When its clamp screws are slack, the upper part of a scanner mast, weighing 30 N, must stay at its height until someone moves it. It is a painted steel sleeve, 158 mm wide, that slides 200 mm up and down on plastic strips. Two fixed shoulder screws, 6 mm thick and 126 mm apart, stick out through slots in its back; their heads stand 16.2 mm off its surface. Each carries a spring, 10 mm outside, 7.2 mm inside, 18 mm long when free, with a rate of 13.7 N/mm. A piece is needed between springs and sleeve that turns their force into steady friction and spares the paint. Clamp bars leave 55 mm free above and below the screws. One per robot, 300 a year.

The piece slides on paint each time the mast is set, so I make it of PET, which is hard enough to carry the springs and won't scratch. It is laser-cut from flat sheet.

Thickness sets the force. With 3 mm, each spring is squeezed from 18 to 13.2 mm and pushes with 66 N. The sleeve rubs on this bar and on the strips behind it, so at a friction of 0.2 the drag is 2 × 0.2 × 132 = 53 N. That holds 30 N, and a hand can still move it.

The bar is 154 mm long, within the sleeve's width, and 24 mm high, so it bears on the sheet on both sides of each slot and stays clear of the clamp bars. Its two 6.6 mm holes slip over the shoulders yet are smaller than the springs' bore. Corners are rounded to 5 mm.

The model, in build123d:

```python
"""Drag bar. Two springs press it on the sleeve, which so stays up while the lock screws are slack."""

from build123d import *

PLATE = 3
CLEAR = {3: 3.4, 4: 4.5, 5: 5.5, 6: 6.6, 8: 9}  # ISO 273 clearance holes


def both(*places):
    """Each place on the right, and its mirror image on the left."""
    return [(side * x, *rest) for x, *rest in places for side in (-1, 1)]


LOCK_X = 63
DRAG_BAR = (154, 24)


def panel(width, height, radius, at=(0, 0)):
    """A rectangle with round corners."""
    with BuildSketch() as face:
        with Locations(at):
            RectangleRounded(width, height, radius)
    return face.sketch


def holes(places, d, face=Plane.XY, reach=8):
    """Through holes in the wall that lies at this face."""
    with Locations(face), Locations(*places):
        Cylinder(d / 2, 2 * reach, mode=Mode.SUBTRACT)


with BuildPart() as part:
    extrude(panel(*DRAG_BAR, 5), PLATE)
    holes(both((LOCK_X, 0)), CLEAR[6])

result = part.part
```
